Sheets like this, stacked 24.15 mm long, form the stator core of a 200 W servo motor and carry twelve coils, one to a tooth; 2.76 million are needed a year. Measured from the motor's axis, the stack is held in an aluminium housing bore of 54 mm that expands when hot, and surrounds a ten-pole magnet rotor of 28.4 mm that turns at up to 6000 rpm with a peak torque of 1.91 N·m. A 1.2 mm needle winds the coils from the bore through slots lined with 0.2 mm film, and three pegs of 1.3 mm on a 51 mm circle, each in line with a tooth, locate the end insulators.

Ten poles at 6000 rpm reverse the flux at 500 Hz, so the sheet is thin, low-loss electrical steel of 0.35 mm. A progressive die suits millions of identical outlines.

The outside is 54.09 mm: the 0.09 mm of interference keeps the stack tight as the housing grows. The bore of 29.2 mm leaves an air gap of 0.4 mm.

Teeth are 3.8 mm wide. Each tooth's flux splits two ways in the yoke, so the yoke needs half that width; its thinnest place, behind the middle of a slot, has 2.0 mm. The slot mouth is 2.1 mm wide. With film on both sides about 1.7 mm remains for the needle. Slot corners are rounded by 0.45 mm so that the film can follow them. The 1.4 mm peg holes lie behind teeth, where the yoke is deepest.

The part in CadQuery (millimetres):

```python
"""Stator lamination."""

import math
import cadquery as cq

STATOR_D = 54
SHEET = 0.35
SLOTS = 12
SHRINK_FIT = 0.09  # half of it is left when the housing is hot
STATOR_BORE, TOOTH_W, TIP_BACK, YOKE_FACE, MOUTH_W, SLOT_R, TIP_R = 29.2, 3.8, 15.5, 24.2, 2.1, 0.45, 0.3
STACK_PEG_CIRCLE = 51
STACK_HOLE_D = 1.4


def polar(radius, angle):
    return radius * math.cos(math.radians(angle)), radius * math.sin(math.radians(angle))


def circle_of(diameter, count, angle=0):
    return [polar(diameter / 2, angle + 360 * k / count) for k in range(count)]


def slope(length, angle):
    return length * math.tan(math.radians(angle))


STACK_HOLES = circle_of(STACK_PEG_CIRCLE, 3)

HALF_PITCH = 180 / SLOTS


def slot_outline():
    """The slot between the tooth on +x and the next, with its mouth."""
    half = (
        cq.Workplane("XY")
        .polyline([
            (TIP_BACK, TOOTH_W / 2),
            (YOKE_FACE, TOOTH_W / 2),
            (YOKE_FACE, slope(YOKE_FACE, HALF_PITCH)),
            (TIP_BACK, slope(TIP_BACK, HALF_PITCH)),
        ])
        .close()
        .extrude(SHEET)
    )
    other_half = half.mirror("XZ").rotate((0, 0, 0), (0, 0, 1), 2 * HALF_PITCH)
    mouth = (
        cq.Workplane("XY")
        .box(5, MOUTH_W, SHEET, centered=(True, True, False))
        .translate((TIP_BACK - 0.5, 0, 0))
        .rotate((0, 0, 0), (0, 0, 1), HALF_PITCH)
    )
    slot = half.union(other_half).edges("|Z").fillet(SLOT_R).union(mouth)

    # the two tooth tips beside the mouth
    middle = cq.Vector(*polar(TIP_BACK, HALF_PITCH), SHEET / 2)
    tips = sorted(slot.edges("|Z").vals(), key=lambda e: (e.Center() - middle).Length)[:2]
    return slot.newObject(tips).fillet(TIP_R)


sheet = (
    cq.Workplane("XY")
    .circle((STATOR_D + SHRINK_FIT) / 2)
    .circle(STATOR_BORE / 2)
    .pushPoints(STACK_HOLES)
    .circle(STACK_HOLE_D / 2)
    .extrude(SHEET)
)

slot = slot_outline()
for k in range(SLOTS):
    sheet = sheet.cut(slot.rotate((0, 0, 0), (0, 0, 1), 360 * k / SLOTS))

result = sheet
```
